On a robot's elbow a servo motor drives a toothed belt. This part holds the motor on a fixed plate and lets it move to fit and tension the belt.

Origin: motor axis in its working position, x and y in the plate's face.
- The other pulley lies 139 mm away, at 158° from +x.
- Travel: 10 mm toward that pulley to hook the belt on, 2 mm away from it.
- Plate: M5 threads at x 14 and −22, y ±50, round a 74 mm opening that must stay covered in the working position.
- A cover's edge lies at x −44; it is off while the belt is fitted.
- Motor: 80 mm square, 2.4 kg, 70 mm pilot, four M6 screws on a 90 mm circle at 45°.
- Belt pull 160 N. The motor and its pulley should come off together.
- 300 a year.

A flat plate with slots does the whole job, so it is laser-cut from S235 steel, then drilled, tapped and painted. At 6 mm thick it lets the motor's M6 screws engage 5 mm of thread, and no nuts are needed behind it.

The body is 84 mm wide. That covers the 74 mm opening with 5 mm to spare on each side and stays 2 mm short of the cover's edge. Two ears bring the height to 124 mm and carry the slots.

The four slots are 6 mm wide and lie at −22°, in line with the belt. Each runs 10 mm from its screw away from the other pulley and 2 mm toward it, which gives the motor the opposite travel. Clamped by four M5 screws with washers, the plate holds the belt's 160 N by friction. A 70.3 mm hole centres the motor's pilot.

The model, in FreeCAD:

```python
"""J4 motor slide. The motor sits on z = 0; the face at z = 6 lies on the fixed plate."""

import FreeCAD as App
import Part
from FreeCAD import Vector
import math

CLEARANCE = {3: 3.4, 4: 4.5, 5: 5.5, 6: 6.6, 8: 9, 10: 11, 12: 13.5, 16: 18}


def polar(radius, angle, centre=(0, 0)):
    return centre[0] + radius * math.cos(math.radians(angle)), centre[1] + radius * math.sin(math.radians(angle))


def ring_of(pcd, count, start=0):
    return [polar(pcd / 2, start + 360 * k / count) for k in range(count)]


def corners(width, height, centre=(0, 0)):
    return [(centre[0] + i * width / 2, centre[1] + j * height / 2) for i, j in ((1, 1), (-1, 1), (-1, -1), (1, -1))]


SERVO_PILOT, SERVO_PCD, SERVO_M = 70, 90, 6
LOBE_ANGLE = -22
SLIDE_T = 6
SLIDE_SCREWS = corners(36, 100, (-4, 0))
SLIDE_TRAVEL = (2, 10)
SLIDE = [(42, -42, 3), (42, 42, 3), (31, 62, 5), (-31, 62, 5), (-42, 42, 3), (-42, -42, 3), (-31, -62, 5), (31, -62, 5)]


def outline(points, t):
    """A polygon whose corners (x, y, r) are rounded, as a plate of thickness t."""
    plate = Part.Face(Part.makePolygon([Vector(x, y, 0) for x, y, r in points + points[:1]])).extrude(Vector(0, 0, t))
    for radius in sorted({r for x, y, r in points}):
        middles = [Vector(x, y, t / 2) for x, y, r in points if r == radius]
        edges = [e for e in plate.Edges if any((e.CenterOfMass - m).Length < 1e-4 for m in middles)]
        plate = plate.makeFillet(radius, edges)
    return plate


def slot(width, ends, angle, at=(0, 0)):
    """Round-ended, along the angle; its ends' centres lie so far behind and before that place."""
    r, start, end = width / 2, -ends[0], ends[1]
    curves = [
        Part.LineSegment(Vector(start, -r, 0), Vector(end, -r, 0)),
        Part.Arc(Vector(end, -r, 0), Vector(end + r, 0, 0), Vector(end, r, 0)),
        Part.LineSegment(Vector(end, r, 0), Vector(start, r, 0)),
        Part.Arc(Vector(start, r, 0), Vector(start - r, 0, 0), Vector(start, -r, 0)),
    ]
    face = Part.Face(Part.Wire([c.toShape() for c in curves]))
    face.Placement = App.Placement(Vector(at[0], at[1], 0), App.Rotation(Vector(0, 0, 1), angle))
    return face


piece = outline(SLIDE, SLIDE_T)
cutouts = [slot(CLEARANCE[5] + 0.5, SLIDE_TRAVEL, LOBE_ANGLE, at).extrude(Vector(0, 0, SLIDE_T)) for at in SLIDE_SCREWS]
pilot = Part.makeCylinder((SERVO_PILOT + 0.3) / 2, SLIDE_T)
tapped = [Part.makeCylinder(SERVO_M / 2, SLIDE_T + 2, Vector(x, y, 0)) for x, y in ring_of(SERVO_PCD, 4, 45)]

result = piece.cut([*cutouts, pilot, *tapped])
Part.show(result)
```
